- Holds the gears that tilt a picking robot's hand.
- Datum: the wrist's turn axis. x points forward, z up from the underside of the plate that it is screwed to (x −22 to 118, y ±40).
- Spur gears, z −14 to −2: 31.5 mm across at x 0, and 70.5 mm at x 48.
- Their lower bearings: 26 x 8 mm with its foot at z −24, and 47 x 14 mm with its foot at z −36. A bevel pinion 43.6 mm across, already on its shaft, enters through the larger seat.
- Tilt axis: along y at x 48, z −82, with an 82 mm bevel wheel. One 42 x 12 mm bearing sits at y 26 to 38. The other is in a round cover, 110 x 14 mm, flush at y −40 and centred 3 mm above the axis.
- The hand swings past at y ±41 and at 75 mm radius.
- Peaks: 160 N m in turn, 75 in tilt.
- Greased gears, dusty air. 60 a year.

Three shafts meet here, and the hand swings close round the outside, so the box is cut from the solid with its walls where the gears leave room. It is milled from a block of aluminium 6061-T6: bevel chamber and seats first, then the far side, then the spur gears' room from the top.

The body is 80 mm wide, 1 mm inside the hand's cheeks on each side. Its lower corners follow a 73 mm radius about the tilt axis, 2 mm inside the hand's crosspiece. The large spur gear's room is 73.5 mm across, which leaves 3.2 mm of wall at each side. The bevel chamber is 84 mm across, 1 mm clear of the wheel.

Below the 47 mm bearing the bore is 44.4 mm, so the pinion passes and the bearing still has a ledge. The ledge is 1.3 mm wide and the ring's rounded corner takes at least 1 mm of that, so it only sets the bearing's height. The pinion's thrust is upward, and retaining compound holds the ring in its seat. The tilt bearing is pressed in against a 2 mm lip.

Turn torque reaches the hand through two tilt bearings 64 mm apart: 160/0.064 = 2.5 kN each. M5 ports in one side serve for greasing and draining.

The part in build123d (millimetres):

```python
"""Wrist housing. Here z = 0 lies 48 mm above the underside of the plate that it is screwed to."""

import math
from build123d import *

def sin(degrees):
    return math.sin(math.radians(degrees))


def cos(degrees):
    return math.cos(math.radians(degrees))


def tan(degrees):
    return math.tan(math.radians(degrees))


def polar(radius, angles, centre=(0, 0)):
    return [(centre[0] + radius * cos(a), centre[1] + radius * sin(a)) for a in angles]


PITCH = {3: 0.5, 4: 0.7, 5: 0.8, 6: 1, 8: 1.25, 10: 1.5, 12: 1.75}
TAP_DRILL = {3: 2.5, 4: 3.3, 5: 4.2, 6: 5, 8: 6.8, 10: 8.5, 12: 10.2}
LEAD = 0.5  # lead-in of seats and spigots
SLIP = 0.02  # play of the 47 mm bearing in its seat, on the diameter; retaining compound fills it
SNUG = 0.02
PRESS = 0.03
TILT_X = 48
TILT_Z = -130
HOUSING_TOP = -48
HOUSING_BOTTOM = -185
HOUSING_L = 140
HOUSING_W = 80
HOUSING_R = 73
HOUSING_CORNER = 5
HOUSING_SCREWS = [(103, 18), (103, -18), (-8, 30), (-8, -30)]
HOUSING_DOWELS = [(92, 30), (12, -32)]
SPUR_MODULE, SPUR_TEETH, SPUR_Z, SPUR_W, SPUR_FLOOR = 1.5, (19, 45), -62, 12, -64
BEVEL_FRONT = 29
BEVEL_BACK = 45
SHIM_T = 1
PINION_BEARING = (10, 26, 8)
BEVEL_BEARING = (20, 47, 14)
TILT_BEARING = (20, 42, 12)
BEVEL_BEARING_Z = TILT_Z + BEVEL_BACK + SHIM_T
PINION_WAY = 44.4
SPUR_R = [SPUR_MODULE * (z + 2) / 2 for z in SPUR_TEETH]
CHAMBER_R, CHAMBER_HALF, LID_R, LID_RISE = 42, 26, 55, 3
SPUR_PLUG, BEVEL_PLUGS = (14, SPUR_Z + SPUR_W / 2), polar(37, (45, 270), (TILT_X, TILT_Z))  # to grease each mesh and to drain
SIDE_SCREWS = polar(49, (0, 45, 135, 180, 235, 305), (0, LID_RISE))
WAYS = {"+X": (1, 0, 0), "-X": (-1, 0, 0), "+Y": (0, 1, 0), "-Y": (0, -1, 0), "+Z": (0, 0, 1), "-Z": (0, 0, -1)}


def outline(points):
    area = sum(a[0] * b[1] - a[1] * b[0] for a, b in zip(points, [*points[1:], points[0]]))
    with BuildSketch() as flat:
        Polygon(*[p[:2] for p in (points if area > 0 else points[::-1])], align=None)
        for x, y, size in [p for p in points if len(p) > 2]:
            corner = flat.vertices().sort_by_distance((x, y, 0))[0]
            if size > 0:
                fillet(corner, size)
            else:
                chamfer(corner, -size)
    return flat.sketch


def turned(profile, axis="Z"):
    """Revolves (radius, place along the axis) into the piece being built."""
    plane = {"Z": Plane.XZ, "Y": Plane.XY, "X": Plane.YX}[axis]
    revolve(plane * outline(profile), {"Z": Axis.Z, "Y": Axis.Y, "X": Axis.X}[axis])


def across(y):
    """The XZ plane at y; it extrudes toward -y."""
    return Plane.XZ.offset(-y)


def on(way, level, points=((0, 0),)):
    """Places on the face that looks that way; points in the two other coordinates."""
    k = "XYZ".index(way[1])
    return [Plane((*p[:k], level, *p[k:]), x_dir=(0, 1, 0) if k == 0 else (1, 0, 0), z_dir=WAYS[way]).location for p in points]


def round_solid(profile):
    with BuildPart() as solid:
        turned(profile)
    return solid.part


def sink(places, steps):
    """Cuts a round hole of (diameter, depth) steps at each place."""
    cutter = round_solid([(0, -steps[0][1]), *[(d / 2, -depth) for d, depth in steps], *([(0, -steps[-1][1])] if steps[-1][0] else [])])
    with Locations(*places):
        add(cutter, mode=Mode.SUBTRACT)


def point(d, depth):
    return [(d, depth), (0, depth + d / 2 / tan(70))]


def drilled(places, d, depth, blind=False):
    sink(places, [(d, 0), *(point(d, depth) if blind else [(d, depth)])])


def seat(places, d, depth, lead=LEAD):
    sink(places, [(d + 2 * lead, 0), (d, lead), (d, depth)])


def dowel_hole(places, d, depth):
    """Reamed tight, above a drilled pilot."""
    sink(places, [(d - PRESS, 0), (d - PRESS, depth + 1.5), (d - 0.3, depth + 1.5), *point(d - 0.3, depth + 2)])


def tapped(places, size, grip, through=0):
    """A thread for a screw that enters by grip; its core is blind, or goes through so far."""
    thread = math.ceil(grip + 1.5 * PITCH[size])
    core = [(TAP_DRILL[size], through)] if through else point(TAP_DRILL[size], thread + math.ceil(1.7 * PITCH[size]))
    sink(places, [(size, 0), (size, thread), (TAP_DRILL[size], thread), *core])


def housing_plan(z):
    with BuildSketch(Plane.XY.offset(z)) as plan:
        with Locations((TILT_X, 0)):
            RectangleRounded(HOUSING_L, HOUSING_W, HOUSING_CORNER)
    return plan.sketch


half, axis = HOUSING_W / 2, [(TILT_X, TILT_Z)]
with BuildPart() as housing:
    extrude(housing_plan(HOUSING_BOTTOM), HOUSING_TOP - HOUSING_BOTTOM)
    with BuildSketch(across(half)):
        with Locations(axis):
            Circle(HOUSING_R)
            Rectangle(2 * HOUSING_R, 100, align=(Align.CENTER, Align.MIN))
    extrude(amount=HOUSING_W, mode=Mode.INTERSECT)
    for x, radius in zip((0, TILT_X), SPUR_R):
        drilled(on("+Z", HOUSING_TOP, [(x, 0)]), 2 * radius + 3, HOUSING_TOP - SPUR_FLOOR)
    drilled(on("-Y", -half, axis), 2 * CHAMBER_R, half + CHAMBER_HALF)
    seat(on("-Y", -half, [(TILT_X, TILT_Z + LID_RISE)]), 2 * LID_R, half - CHAMBER_HALF)
    seat(on("-Y", CHAMBER_HALF, axis), TILT_BEARING[1] - SNUG, TILT_BEARING[2])
    drilled(on("+Y", half, axis), 32, 5)
    seat(on("+Z", SPUR_FLOOR), PINION_BEARING[1], PINION_BEARING[2])
    drilled(on("+Z", SPUR_FLOOR), 21, PINION_BEARING[2] + 2)
    seat(on("+Z", SPUR_FLOOR, [(TILT_X, 0)]), BEVEL_BEARING[1] + SLIP, SPUR_FLOOR - BEVEL_BEARING_Z)
    drilled(on("+Z", BEVEL_BEARING_Z, [(TILT_X, 0)]), PINION_WAY, BEVEL_BACK - BEVEL_FRONT)  # the bevel pinion goes in through it
    tapped(on("+Y", half, [SPUR_PLUG]), 5, 6, through=half)
    drilled(on("+Y", half, BEVEL_PLUGS), 5, half - CHAMBER_HALF)  # M5
    tapped(on("+Z", HOUSING_TOP, HOUSING_SCREWS), 5, 11)
    dowel_hole(on("+Z", HOUSING_TOP, HOUSING_DOWELS), 4, 8)
    tapped([Pos(TILT_X, 0, TILT_Z) * p for p in on("-Y", -CHAMBER_HALF, SIDE_SCREWS)], 4, 11)

result = housing.part
```
